Yearly, 1,000 small brakes have to be hung under the lift motors of robot arms, each by one of these. The brake is 48 mm across, is fixed by three M3 threads on a 42 mm circle, holds 0.62 N m and weighs 0.12 kg; an 18 mm hub turns through its middle. Support comes from two tubular posts for M4 screws, 29 mm to either side of the hub's axis, whose screw heads lie beside the brake. At right angles to that line a pulley turns 29 mm from the axis on one side and a motor stands 30 mm away on the other, and all may shift by 1.5 mm; a belt pulley's rim runs 7.5 mm above the brake's mounting face.

The brake's torque puts only 0.62 / 0.058 = 11 N on each post, so thin sheet will do. I use 3 mm DC01, laser cut and zinc plated.

Height decides the thickness as much as strength does. The 3 mm plate and the 3 mm heads of the brake's screws take 6 mm of the 7.5 mm below the pulley's rim.

The outline is a disc of 51 mm with a rounded ear toward each post, 69 mm overall. Across the narrow direction it reaches 25.5 mm from the axis, so it clears the turning pulley even when the assembly is shifted by 1.5 mm. The ears carry 4.5 mm holes for the posts' screws, whose 7 mm heads pass the brake's rim by 1.5 mm. The middle hole is 19 mm, which leaves 0.5 mm round the hub.

The part in FreeCAD (millimetres):

```python
"""Brake plate."""

import math
import FreeCAD as App
import Part
from FreeCAD import Vector

CLEAR = {3: 3.4, 4: 4.5, 5: 5.5, 6: 6.6, 8: 9}


def circle_of(radius, count):
    """Hole centres on a bolt circle."""
    angles = [360 * k / count for k in range(count)]
    return [(radius * math.cos(math.radians(a)), radius * math.sin(math.radians(a))) for a in angles]


def both_sides(*points):
    return [(x, side * y) for x, y in points for side in (1, -1)]


LIFT_HUB = 18
BRAKE_D = 48
BRAKE_SCREWS = circle_of(21, 3)
BRAKE_POSTS = both_sides((0, 29))
BRAKE_PLATE_T = 3
AXIS = [(0, 0)]


def post(d, z0, z1, at=AXIS):
    return [Part.makeCylinder(d / 2, abs(z1 - z0), Vector(x, y, min(z0, z1))) for x, y in at]


def oval(*circles):
    """The outline round circles (x, radius) that lie along x."""
    flanks = []
    for (x0, r0), (x1, r1) in zip(circles, circles[1:]):
        s = (r0 - r1) / (x1 - x0)
        c = math.sqrt(1 - s * s)
        flanks.append((Vector(x0 + r0 * s, r0 * c, 0), Vector(x1 + r1 * s, r1 * c, 0)))

    def flip(p):
        return Vector(p.x, -p.y, 0)

    back = [(flip(b), flip(a)) for a, b in reversed(flanks)]
    edges = []
    for side, tip, run, inner in (
        (1, circles[0][0] - circles[0][1], flanks, circles[1:-1]),
        (-1, sum(circles[-1]), back, circles[-2:0:-1]),
    ):
        first = run[0][0]
        edges.append(Part.Arc(flip(first), Vector(tip, 0, 0), first).toShape())
        for k, (a, b) in enumerate(run):
            edges.append(Part.LineSegment(a, b).toShape())
            if k < len(inner):
                x, r = inner[k]
                edges.append(Part.Arc(b, Vector(x, side * r, 0), run[k + 1][0]).toShape())
    return Part.Face(Part.Wire(edges))


outline = oval((-BRAKE_POSTS[0][1], 5.5), (0, BRAKE_D / 2 + 1.5), (BRAKE_POSTS[0][1], 5.5))
outline.rotate(Vector(0, 0, 0), Vector(0, 0, 1), 90)
plate = outline.extrude(Vector(0, 0, BRAKE_PLATE_T))
for d, at in ((LIFT_HUB + 1, AXIS), (CLEAR[3], BRAKE_SCREWS), (CLEAR[4], BRAKE_POSTS)):
    plate = plate.cut(post(d, 0, BRAKE_PLATE_T, at))

result = plate
Part.show(result)
```
